Each idler wheel of a robot's track is a pair of discs on one axle, with the frame between them. This is one disc; 960 are needed a year. Sizes run outward from the wheel's middle plane.

- Axle: steel, 12 mm, ends at 18.3 mm and turns with the disc.
- Bearing in the frame: outer face at 11 mm, inner ring 17 mm across. Only that ring may be touched.
- Round the bearing the frame has a collar of 34 mm bore that ends at 14 mm. Grit should find no straight way in.
- Rubber ring on the rim: 130 mm bore, 7 mm wide, 136 mm outside; the track rolls on it.
- The track's guide horns pass inside the disc, out to 18 mm, and reach in to 59 mm radius.
- The track's edge is at 28 mm; nothing may stand beyond it.
- Load: 800 N radially when the robot drops off a kerb.

The horns and the track's edge leave a slot from 18 to 28 mm for the disc. It lies from 18.5 to 25.5, exactly the ring's width, and so clears the horns by 0.5 mm.

A hub reaches inward from it. Its 16.5 mm end presses on the bearing's inner ring alone. Behind that a 30 mm shoulder turns inside the frame's 34 mm collar with 2 mm all round. It starts at 12 mm and so reaches 2 mm into the collar. If it started at 13 mm it would reach only 1 mm in, and fine grit would still find a straight way to the bearing through the six holes in the disc. Starting at 12 mm shuts the straight way, and still clears the bearing's outer ring by 1 mm.

The disc sits on the axle by a 12.05 mm bore, and an M6 screw in the axle's end clamps it. The screw's head lies in a recess 4 mm deep, inside the outer face.

All this is round, so it is turned, from 7075-T6. Six 32 mm holes are milled afterwards to save mass. Between them stand webs 10 mm wide and 5 mm thick; if one alone took the 800 N, it would see 16 MPa of pressure and 19 MPa of bending, as the rubber ring's middle lies 1 mm outside the web's. The rim sees more where it spans a hole. It is 7 mm high there and at least 5 mm thick; taken as a beam on two supports 32 mm apart, with the 800 N in the middle, it sees 157 MPa. 7075-T6 yields at about 500, so it holds.

CAD program (CadQuery, mm):

```python
"""Idler disc."""

import cadquery as cq

LEAD_IN = 0.4  # chamfer on bores, spigots and shaft ends

IDLER_R, IDLER_RIM, DISC_IN, DISC_OUT = 68, 3, 18.5, 25.5
FRAME_HALF = 11

outer = 2 * (IDLER_R - IDLER_RIM)

# half section (radius, z), with the lead-ins drawn in
profile = [
    # bearing seat and spigot
    (12.05 / 2, FRAME_HALF + LEAD_IN),
    (12.05 / 2 + LEAD_IN, FRAME_HALF),
    (16.5 / 2 - LEAD_IN, FRAME_HALF),
    (16.5 / 2, FRAME_HALF + LEAD_IN),
    (16.5 / 2, FRAME_HALF + 1),
    # hub
    (30 / 2 - LEAD_IN, FRAME_HALF + 1),
    (30 / 2, FRAME_HALF + 1 + LEAD_IN),
    (30 / 2, DISC_IN),
    # rim
    (outer / 2 - LEAD_IN, DISC_IN),
    (outer / 2, DISC_IN + LEAD_IN),
    (outer / 2, DISC_OUT - LEAD_IN),
    (outer / 2 - LEAD_IN, DISC_OUT),
    # counterbore
    (24 / 2 + LEAD_IN, DISC_OUT),
    (24 / 2, DISC_OUT - LEAD_IN),
    (24 / 2, DISC_OUT - 4),
    # screw hole
    (6.6 / 2 + LEAD_IN, DISC_OUT - 4),
    (6.6 / 2, DISC_OUT - 4 - LEAD_IN),
    (6.6 / 2, DISC_IN + LEAD_IN),
    (6.6 / 2 + LEAD_IN, DISC_IN),
    (12.05 / 2, DISC_IN),
]
disc = cq.Workplane("XZ").polyline(profile).close().revolve(360, (0, 0, 0), (0, 1, 0))

recess = (
    cq.Workplane("XY", origin=(0, 0, DISC_OUT - 2))
    .circle((outer - 7) / 2)
    .circle(33 / 2)
    .extrude(2)
)
windows = (
    cq.Workplane("XY", origin=(0, 0, DISC_IN))
    .polarArray(84 / 2, 0, 360, 6)
    .circle(32 / 2)
    .extrude(DISC_OUT - DISC_IN)
)

result = disc.cut(recess).cut(windows)
```
